A hot chamber hangs on a painted cabinet front by four M4 studs, and must slide about 0.5 mm at each as it grows. This part lets the stud's nut be tight while the chamber stays free.
- The stud passes a slot of 13 × 10.4 mm in the front wall, 1 thick, then one of 12 × 9.4 in a strip behind it, 2 thick. The strip's slot guides. Paint may add 0.15 to the total thickness.
- Behind the strip a ceramic spacer, 14 across with a bore of 6.2, sits on the stud and takes the clamping.
- The stud ends 6.6 mm in front of the wall; nut and lock washer need 4.1 of that.
- On the wall, a rubber gasket starts 16 mm from the stud's axis.
- Loads: about 33 N sideways, 40 N pulling the part rearward.
- It stays warm and must not rust.
- 8,000 a year.

If the nut clamped the wall itself, friction would hold the chamber and its growth would strain the studs. So the nut clamps a shouldered sleeve against the ceramic spacer, and the wall lies loose under the shoulder.

That depends on length. Wall and strip are 3 mm thick, 3.15 with paint, and the sleeve's body is 3.4. At least 0.25 mm of play remains.

The body is 9 mm across. In the guiding slot this leaves 0.4 mm sideways and 1.5 mm each way lengthwise, three times the movement. It also exceeds the spacer's 6.2 mm bore, so it seats on the ceramic. On the 2 mm strip the side load presses with 33 / (9 × 2) = 1.8 MPa.

The head, 16 across, laps the wall's slot by 2.8 mm on each long side and clears the gasket. It is 1.6 thick, where the stud leaves 2.5.

The part is round and small, so I turn it from 303, a stainless steel that cuts freely, with a 4.3 mm bore and a slight lead at the tip.

The model, in build123d:

```python
"""Lug sleeve. The nut clamps it on the ceramic spacer. It is longer than wall and strip are thick, so that it slides in their slots as the chamber grows."""

from build123d import *

SKIN = 1
POST_T = 2
LUG_SLEEVE_D, LUG_SLEEVE_HEAD, LUG_SLEEVE_T, LUG_SLEEVE_BORE = 9, 16, 1.6, 4.3
LUG_FLOAT = 0.4
LUG_SLEEVE_L = SKIN + POST_T + LUG_FLOAT


def outline(*points):
    with BuildSketch() as shape:
        Polygon(*points, align=None)
    return shape.sketch


def half_section(*points):
    """Points (radius, z) of a piece that is revolved about z."""
    return Plane.XZ * outline(*points)


def turned(outside, bore=()):
    """A round piece from the points (radius, z) of its outside and its bore, both with z rising."""
    with BuildPart() as blank:
        revolve(half_section(*outside, *reversed(bore or [(0, outside[0][1]), (0, outside[-1][1])])), Axis.Z)
    return blank.part


LUG_SLEEVE_OUTSIDE = [(LUG_SLEEVE_D / 2 - 0.2, -LUG_SLEEVE_L), (LUG_SLEEVE_D / 2, 0.4 - LUG_SLEEVE_L), (LUG_SLEEVE_D / 2, 0), (LUG_SLEEVE_HEAD / 2, 0),
                      (LUG_SLEEVE_HEAD / 2, LUG_SLEEVE_T)]

with BuildPart() as guide:
    add(turned(LUG_SLEEVE_OUTSIDE))
    Hole(LUG_SLEEVE_BORE / 2)

result = guide.part
```
